A small robot's end axles run in carriers that slide along the tub's side wall to tension a drive chain. We need the fixed point that an M6 jack screw works against.

Datum: the axle's centre with the chain at its shortest, and the wall's outer face. The screw lies 10 mm off the wall, at axle height, and points at the axle. It is 55 mm long and its tip bears on the carrier's barrel, 26 mm from the axle. A lock nut goes on the side away from the axle. The carrier's flange reaches 42 mm from the axle and stands 6 mm off the wall. A sprocket turns 49 mm off the wall.

The wall is 3 mm 5052 sheet, may be cut, and is anodised after all its joints are made. The chain pulls the carrier back with up to 1.04 kN. Once the chain is set, six M6 bolts drawn to 9 N m clamp the carrier to the wall. Road spray reaches the part. Eighty a year.

The screw's thrust acts 10 mm off a thin wall, so the lug must resist 1.04 kN x 10 mm = 10.4 N m at its foot. A foot 20 mm long and 12 mm thick sees 10,400 / 800 = 13 MPa, which leaves room for the softening beside a weld.

The 3 mm wall is the weaker part. Round a foot of about 10 mm radius, the same moment gives it 3 x 10,400 / (3.14 x 10 x 3²) = 110 MPa, and 5052 beside a weld yields at 65 to 90. So lug and wall can't hold the full pull alone: the wall would bend and the chain go slack. The carrier's six bolts must hold it. At 9 N m each clamps with about 9 / (0.2 x 6) = 7.5 kN, and at a friction of only 0.1 they hold 6 x 7.5 x 0.1 = 4.5 kN. The robot mustn't be driven until they are tight.

I cut it from 12 mm plate of the wall's own alloy, so that it welds well and anodises with the tub. A tab of 12 x 12 mm, as deep as the wall is thick, stands in a slot. It places the lug without a fixture.

The M6 thread runs through all 20 mm and has 3 mm of metal on each side. The lug sits with its middle 56 mm from the axle, so its near end at 46 mm clears the flange by 4. It stands 16 mm high, far below the sprocket. Laser cutting gives the profile; only the thread needs drilling and tapping, in a jig.

The part in CadQuery (millimetres):

```python
"""Jack lug. The origin lies on the wall's outer face at axle height, under the lug's middle, 56 mm from the axle; x runs along the screw and y away from the wall.
Its tab stands in the tub's wall, below y = 0. Its screw pushes an end carrier outward, and stays to prop it against the chain's pull."""

import cadquery as cq

JACK_LUG = (20, 16, 12)
JACK_TAB = 12
JACK_OUT = 10
TUB_T = 3

length, height, thickness = JACK_LUG
tab = cq.Workplane("XY", origin=(0, -TUB_T, 0)).box(JACK_TAB, TUB_T, thickness, centered=(True, False, True))
lug = (
    cq.Workplane("XY")
    .box(length, height, thickness, centered=(True, False, True))
    .edges("|Z and >Y")
    .fillet(2)
    .union(tab)
    .faces(">X")
    .workplane(origin=(0, JACK_OUT, 0))
    .hole(6)
)

result = lug
```
